Housing round two motors in an underwater steering pod. All stations are measured aft from its front mouth.

- Ahead is a bulkhead, 90 across, with a spigot 81.88 across and 18.5 long. Its first 9.7 mm are 83.44 across. An O-ring sits at 13.5 to 16.2, and three M3 threads at 7, at 90, 210 and 330°.
- Behind is a cap, 90 across, mouth at 34. Its socket is 82 in bore, widened to 83.6 over the first 10.5 mm, and 21 deep. Twelve M3 countersunk screws sit 7 mm behind its mouth, every 30°.
- The motors, 19 across, have their axes 21.25 mm from the pod's and reach to 51.5.
- A leak probe on the bulkhead's rear face reaches to 22.5, and out to 40.3 mm from the pod's axis.
- Both joints must be watertight and come apart for service; O-rings 78 x 2 are in stock.
- Seawater at 3.0 MPa outside, air inside.
- Outside must run flush with both neighbours.
- Yearly need: 20.

Both joints are radial, so the part is a socket in front and a spigot behind. I turn it from thick 6061-T6 tube, then hard anodise it with its seal faces and paint the outside.

The socket's wall is 4 mm: 3.0 x 45 / 4 = 34 MPa of hoop stress. Its mouth is wider than its sealing bore, with a ramp between, so the bulkhead's O-ring never drags over the screw holes. The three holes are countersunk, and the outside stays smooth.

A bore of 64 runs through the rear half and clears the motors by 1.25 mm. That leaves a thick spigot, with room for blind M3 threads that end 2.9 mm short of the bore. The twelve threads lie outside the O-ring, so their screws need no seal.

The rear groove leaves 1.55 mm for the 2 mm cord, a squeeze of 22%. The spigot is 0.06 mm under the bore on the radius, which leaves room for the hard coat on both pieces.

CAD program (CadQuery, mm):

```python
"""Pod tube. z = 0 is its mouth and aft is -Z; its other end is a spigot for the cap.

POD_JOINT and POD_AFT are stations along the whole vehicle, positive toward its nose.
"""

import cadquery as cq

PITCH = {2: 0.4, 3: 0.5, 4: 0.7, 5: 0.8, 6: 1, 8: 1.25, 10: 1.5}
CLEAR = {2: 2.4, 3: 3.4, 4: 4.5, 5: 5.5, 6: 6.6, 8: 9}
COAT_PLAY = 0.06  # off the radius of a spigot in the pressure housing, whose hard anodising grows 0.02 on each face
POD_R = 45
POD_JOINT = -452
POD_BAND = 11
POD_AFT = -497
POD_BORE_R = 41
POD_SPIGOT = 18.5
POD_MOUTH_R, POD_MOUTH, POD_RAMP = 41.8, 10.5, 2.2  # the screw holes lie in a mouth that clears the O-ring
POD_GROOVE_IN, POD_GROOVE, POD_ROOT_R = 13.5, 2.7, 39.45  # for 2 cord
POD_SCREW_IN, POD_THREAD, RIM_SCREW_ANGLES = 7, 5.6, range(0, 360, 30)
POD_SCREW_ANGLES = (90, 210, 330)
MOTOR_ROOM_R, TUBE_WEB = 32, 5


def groove(r, root, start, end):
    return (r, start), (root, start), (root, end), (r, end)


def drilled(d, depth, r, z):
    """A cutter that goes inward along X from radius r."""
    return cq.Workplane("YZ", origin=(r + 0.3, 0, z)).circle(d / 2).extrude(-(depth + 0.3))


def core_depth(size, thread):
    return thread + 2.5 * PITCH[size]


def tapped(size, thread, r, z):
    return drilled(size, thread, r, z).union(drilled(size - PITCH[size], core_depth(size, thread), r, z))


def countersunk(size, depth, r, z):
    """For ISO 10642 heads."""
    head = cq.Solid.makeCone(
        size / 2, 1.12 * size + 0.3, 0.62 * size + 0.3,
        pnt=cq.Vector(r - 0.62 * size, 0, z), dir=cq.Vector(1, 0, 0),
    )
    return drilled(CLEAR[size], depth, r, z).union(cq.Workplane(obj=head))


POD_LAND_R = POD_MOUTH_R - COAT_PLAY - 0.02


def pod_spigot(shoulder):
    """Points of a spigot that points aft, from its shoulder to its end."""
    r, seal = POD_BORE_R - COAT_PLAY, shoulder - POD_GROOVE_IN
    return ((POD_LAND_R, shoulder), (POD_LAND_R, shoulder - POD_MOUTH + 0.8), (r, shoulder - POD_MOUTH), *groove(r, POD_ROOT_R, seal, seal - POD_GROOVE),
            (r, shoulder - POD_SPIGOT + 1.2), (r - 0.6, shoulder - POD_SPIGOT))


def pod_socket(floor):
    """Points of the socket for it, from its floor to its mouth at z = 0."""
    return (POD_BORE_R, floor), (POD_BORE_R, -POD_MOUTH - POD_RAMP), (POD_MOUTH_R, -POD_MOUTH), (POD_MOUTH_R, -0.5), (POD_MOUTH_R + 0.3, 0)


POD_TUBE = POD_JOINT - POD_BAND - POD_AFT

web = TUBE_WEB - POD_TUBE
part = (
    cq.Workplane("XZ")
    .polyline([*pod_socket(web), (POD_R, 0), (POD_R, -POD_TUBE), *pod_spigot(-POD_TUBE), (MOTOR_ROOM_R, -POD_TUBE - POD_SPIGOT), (MOTOR_ROOM_R, web)])
    .close()
    .revolve(360, (0, 0, 0), (0, 1, 0))
)

pod_screw = countersunk(3, 5, POD_R, -POD_SCREW_IN)
for a in POD_SCREW_ANGLES:
    part = part.cut(pod_screw.rotate((0, 0, 0), (0, 0, 1), a))

rim_screw = tapped(3, POD_THREAD, POD_LAND_R, -POD_TUBE - POD_SCREW_IN)
for a in RIM_SCREW_ANGLES:
    part = part.cut(rim_screw.rotate((0, 0, 0), (0, 0, 1), a))

result = part
```
